This piece props the outer part of a fixed fishing rod on a small sea-going boat. It stands against the side of a rail and is held there by one M4 screw in the rail's slot. A plastic saddle for the rod attaches with another M4 screw 175 mm straight above, and users want to lower it in steps of no more than 15 mm. The rod's axis lies 20 mm outboard of the prop's middle plane. A working snag presses the saddle down with 103 N; the extreme, with a dry drag, is 153 N. The rod steadies the saddle sideways. Two are needed a year.

A perforated strip gives both the prop and its adjustment. It is laser cut from 3 mm stainless 316, 20 mm wide and 189 mm long, with fifteen slots at 12.5 mm pitch. The slots are 7.5 × 4.6 mm, so an M4 screw can also shift a little along the strip.

Held at both ends, and taken as slotted all along, it buckles at π² × 193,000 × 34.7 / 175² = 2,160 N, far above the load.

The 20 mm offset is what hurts. At a slot 15.4 mm of width remains, which in 2 mm sheet is 10.3 mm³. The working snag would give 103 × 20 / 10.3 = 200 MPa, just below the 205 MPa at which 316 may yield. The extreme would give about 300 MPa, and the strip could take a bend there. So the sheet is 3 mm. A slot then leaves 15.4 × 3² / 6 = 23.1 mm³, and the extreme gives 153 × 20 / 23.1 = 132 MPa, even if the rod relieves no moment at all.

I ask the saddle's designer to set its face back 1 mm from where a 2 mm strip would have it, so that the rod stays in line. The offset is then 19.5 mm; the sums keep 20. M4 × 8 screws serve at both ends: they hold 3.6 mm of the rail's slot nut, under a 0.8 mm washer, and 5 mm of the saddle's insert.

The part in build123d (millimetres):

```python
"""Rest stay."""

from build123d import *

STAY_T, STAY_PITCH, STAY_SLOT = 3, 12.5, (7.5, 4.6)
REST_STAY = (20, 14)


def make_stay(width, pitches):
    """Perforated strip along x from its first hole."""
    length = pitches * STAY_PITCH
    with BuildPart() as stay:
        with BuildSketch():
            with Locations((length / 2, 0)):
                RectangleRounded(length + 14, width, 5)
                with GridLocations(STAY_PITCH, 0, pitches + 1, 1):
                    SlotOverall(*STAY_SLOT, mode=Mode.SUBTRACT)
        extrude(amount=STAY_T)
    return stay.part


result = make_stay(*REST_STAY)
```
